Positions are x from the middle, y ahead of the front axle, z above the ground, in mm.

- Job: the movable front of a robotic mower. It feels a collision and moves back 14 mm.
- It hangs under the shell's rim (z = 113) on three round bosses of 8.6 mm at (0, 196) and (±150, 156). Washers of 18 mm close them at z = 109.1.
- At the rim, the shell's nose is an arc through y = 225 in the middle and y = 141 at x = ±245. The bumper must be struck first.
- The nose has a notch, ±80 wide at the rim and ±69 at z = 119.
- Two springs, 10 mm in diameter, push forward from y = 142 at x = ±95, z = 107; they are 40 mm long at rest. Behind each, a tongue of the shell, 10.4 mm wide and 2.2 mm thick, reaches down to z = 102 and takes its force. Ribs of the shell at z = 113 keep the springs down.
- Sensors over (±29, 174) at z = 119 look for a 6 × 3 mm magnet.
- Tyres begin at y = 113, from x = ±197 outward.
- Load: 300 N rearward, also at a corner. Outdoors.
- 30,000 a year.

The bumper must slide back from any hit without wedging. Its middle slot is 9.1 mm wide on the 8.6 mm boss and guides it. The outer slots are 13.2 mm wide, so a corner hit can swing it by 2.7°. All three allow 14 mm of travel.

The front lies at y = 240 in the middle, so it is still just ahead of the shell when pushed home. The ends stop at y = 135. They keep 8 mm from the tyres when the bumper is pushed straight home, and about 3 mm when a corner hit swings it. At the end of travel, 300 N on the middle slot gives 300 / (3 × 8.6) = 12 MPa. A corner hit puts about 400 N on one outer slot, which is to be tested.

ASA keeps its colour and strength in the sun. It is injection moulded with 3 mm walls, open below, with six ribs of 1.8 mm. The spring troughs are wider at the rear, where the springs tilt as the bumper swings. Magnet seats are moulded into the top, and a raised lip fills most of the shell's notch.

The model, in build123d:

```python
"""Bumper."""

import math
from build123d import *

DRAFT, FINE, SHUT_OFF = 1.0, 0.6, 4  # degrees: on walls; on ribs and bosses; where the mould's halves shut on each other
WALL = 3.0
RIB_ROOT = 0.8
BUMPER_ROWS = [(240, 251, 160, 135, 88), (239.5, 250.6, 159.5, 135.3, 104), (234, 245, 156, 135.5, 112.5)]  # y in the middle, half width, y at the ends, back, z
BUMPER_TRAVEL, BUMPER_MOUNTS = 14, [(0, 196, 138.5), (150, 156, 149)]
BUMPER_SLOTS = (9.1, 13.2)  # widths: the middle one guides it, and the outer ones let it swing, so that a hit on a corner can't wedge it
BUMPER_SEAM = (88.5, 1.2, 0.6)  # x, width and depth of the lines that set off its middle
BUMPER_TOP = BUMPER_ROWS[-1][-1]
BUMPER_SPRING = (95, 142, 40, 107)  # x, rear end, fitted length, z
HALL_AT = (29, 174)
MAGNET_SIZE = (6, 3)  # diameter and height
BACK = Plane.XZ  # a sketch of (x, z), raised toward the tail


def tan(degrees):
    return math.tan(math.radians(degrees))


def both(points):
    """The points and their mirror images in x."""
    return [(side * p[0], *p[1:]) for p in points for side in ((1, -1) if p[0] else (1,))]


def mirrored(half):
    """A whole outline from its right half."""
    return [*half, *[(-p[0], *p[1:]) for p in reversed(half) if p[0]]]


def rect(x0, x1, y0, y1, r=0):
    return [(x0, y0, r), (x1, y0, r), (x1, y1, r), (x0, y1, r)]


def oblong(x, y, wide, long, r=0):
    return rect(x - wide / 2, x + wide / 2, y - long / 2, y + long / 2, r)


def grown(corners, grow):
    """Corners (x, y, radius) in counterclockwise order, their sides moved outward by grow."""
    corners = [(*c, 0)[:3] for c in corners]
    if sum(a[0] * b[1] - a[1] * b[0] for a, b in zip(corners, corners[1:] + corners[:1])) < 0:
        corners.reverse()
    out = []
    for before, (x, y, r), after in zip(corners[-1:] + corners[:-1], corners, corners[1:] + corners[:1]):
        u, v = Vector(x - before[0], y - before[1]).normalized(), Vector(after[0] - x, after[1] - y).normalized()
        step = Vector(u.Y + v.Y, -u.X - v.X) * (grow / (1 + u.dot(v)))
        out.append((x + step.X, y + step.Y, max(r + math.copysign(1, u.cross(v).Z) * grow, 0.4) if r else 0))
    return out


def outline(corners, grow=0):
    """The sketch of a polygon whose corners (x, y, radius) are rounded."""
    corners, ends = grown(corners, grow), []
    for before, (x, y, r), after in zip(corners[-1:] + corners[:-1], corners, corners[1:] + corners[:1]):
        at = Vector(x, y)
        u, v = (Vector(*before[:2]) - at).normalized(), (Vector(*after[:2]) - at).normalized()
        half = math.acos(u.dot(v)) / 2
        ends.append((at + u * (r / math.tan(half)), at + (u + v).normalized() * (r / math.sin(half) - r), at + v * (r / math.tan(half)), r))
    edges = []
    for (a, middle, b, r), following in zip(ends, ends[1:] + ends[:1]):
        edges += [Edge.make_three_point_arc(a, middle, b), Edge.make_line(b, following[0])] if r else [Edge.make_line(b, following[0])]
    return Face(Wire(edges))


def prism(corners, z0, z1, draft=DRAFT, grow=0, plane=Plane.XY):
    """An outline raised from z0, where its sizes hold, to z1. It narrows by the draft, or widens if that is negative."""
    high = abs(z1 - z0)
    if draft < 0:
        return prism(corners, z1, z0, -draft, grow + high * tan(-draft), plane)
    sketch = outline(corners, grow)
    solid = Solid.extrude_taper(sketch, (0, 0, high), draft) if draft else Solid.extrude(sketch, (0, 0, high))
    return plane.offset(z0) * (solid if z1 > z0 else solid.mirror(Plane.XY))


def peg(x, y, d, z0, z1, draft=0, plane=Plane.XY):
    """A round of diameter d at z0 that narrows by the draft toward z1."""
    high = abs(z1 - z0)
    base = Plane((x, y, z0), x_dir=(1, 0, 0), z_dir=(0, 0, z1 - z0))
    return plane * (Solid.make_cone(d / 2, d / 2 - high * tan(draft), high, base) if draft else Solid.make_cylinder(d / 2, high, base))


def pockets(outlines, z0, z1, draft=FINE, plane=Plane.XY):
    add([prism(corners, z0, z1, draft, 0, plane) for corners in outlines], mode=Mode.SUBTRACT)


def bosses(points, d, tip, root, draft=FINE, plane=Plane.XY):
    """Bosses of diameter d at their tips, which widen toward their roots."""
    add([peg(x, y, d, tip, root, -draft, plane) for x, y in points])


def holes(points, d, mouth, floor, draft=0, plane=Plane.XY):
    add([peg(x, y, d, mouth, floor, draft, plane) for x, y in points], mode=Mode.SUBTRACT)


def sharp_edges(solid, inside=False):
    """Its sharp outer edges, or its sharp inside corners."""
    normals = {}
    for face in solid.faces():
        for edge in face.edges():
            normals.setdefault(edge, []).append(face.normal_at(edge @ 0.5))
    return ShapeList(edge for edge, ways in normals.items() if ways[0].get_angle(ways[-1]) > 25 and solid.is_inside(edge @ 0.5 + (ways[0] - ways[-1]) * 0.03) == inside)


def rounded(room, radius, where):
    """The room in a moulding, with those of its sharp edges rounded whose middle passes the test."""
    return room.solid().fillet(radius, [edge for edge in sharp_edges(room.solid()) if where(edge @ 0.5)])


def bow(middle, half, end, back, z):
    """The plan of the nose at height z: an arc from y = middle on the centre line to y = end at the sides, closed at y = back."""
    a, b, c, d = (half, end, z), (-half, end, z), (-half, back, z), (half, back, z)
    return Wire([Edge.make_three_point_arc(a, (0, middle, z), b), Edge.make_line(b, c), Edge.make_line(c, d), Edge.make_line(d, a)])


def bumper_body(inset=0):
    return Solid.make_loft([bow(middle - inset * out, half - inset * out, end - inset * out, back - 20 * bool(inset), z - inset * down)
                            for (middle, half, end, back, z), (out, down) in zip(BUMPER_ROWS, ((1.1, 1), (1.1, 0.4), (0.45, 1)))], ruled=True)


def spring_troughs(grow=0):
    x, y, long, z = BUMPER_SPRING
    plan = mirrored([(8.6, y - 3.5, 0.5 * bool(grow)), (5.5, y + long, 0.5 * bool(grow))])  # wider at the rear, where the bumper swings about the shell's tongue
    return [Pos(side * x, 0) * prism(plan, z - 5.1 - grow, BUMPER_TOP + 1 - grow, -FINE, grow) for side in (1, -1)]


def bumper_ends(grow=0):
    """Walls that close the back of its ends; the mould shuts along their inner edges, which lean."""
    return [prism(rect(side * 207, side * 270, 100, BUMPER_ROWS[0][3] + 1.4), 80, 120, -SHUT_OFF, grow) for side in (1, -1)]


top, (back, rim) = BUMPER_TOP, BUMPER_ROWS[0][3:]
with BuildPart() as bumper:
    add(bumper_body())
    x, wide, deep = BUMPER_SEAM
    add([prism(oblong(side * x, 232, wide, 24), rim - 0.3, top + 1, -FINE) - bumper_body(deep) for side in (1, -1)], mode=Mode.SUBTRACT)
    lip = Solid.make_loft([bow(237.5, 251, 157.5, 100, 106.5), bow(234.5, 251, 154.5, 100, 118)], ruled=True) - Solid.make_loft([bow(230.8, 260, 145, 90, 106), bow(231.4, 260, 145.6, 90, 119)], ruled=True)
    add(lip & prism(mirrored([(87, 106), (66, 118), (0, 120)]), -250, -200, 0, 0, BACK))
    fillet(sharp_edges(bumper.part, True).filter_by_position(Axis.Z, top - 0.1, top + 0.1).sort_by(SortBy.LENGTH)[-1], RIB_ROOT)  # behind the lip
    ribs = [prism(oblong(a, 200, 1.8, 124), top - 15, top, -FINE) for a in (-196, -125, -60, 60, 125, 196)]
    room = bumper_body(WALL).cut(*ribs, *bumper_ends(), *spring_troughs(2.3))
    add(rounded(room, RIB_ROOT, lambda at: at.Y > back - 15 and at.Z > rim), mode=Mode.SUBTRACT)
    add(spring_troughs(2.3))
    _, spring_y, long, spring_z = BUMPER_SPRING
    add([rounded(trough, RIB_ROOT, lambda at: at.Z < spring_z and spring_y < at.Y < spring_y + long - 1) for trough in spring_troughs()], mode=Mode.SUBTRACT)  # the springs seat in square ends
    slots = both([(a, b, wide / 2) for (a, b, _), wide in zip(BUMPER_MOUNTS, BUMPER_SLOTS)])
    pockets([rect(a - half, a + half, b - 4.36, b + 4.36 + BUMPER_TRAVEL, 4.3) for a, b, half in slots], top - WALL - 1, top + 1, 0)
    bosses(both([HALL_AT]), 10, top - 5, top - 1)
    holes(both([HALL_AT]), MAGNET_SIZE[0] + 0.05, top, top - MAGNET_SIZE[1])

result = bumper.part
```
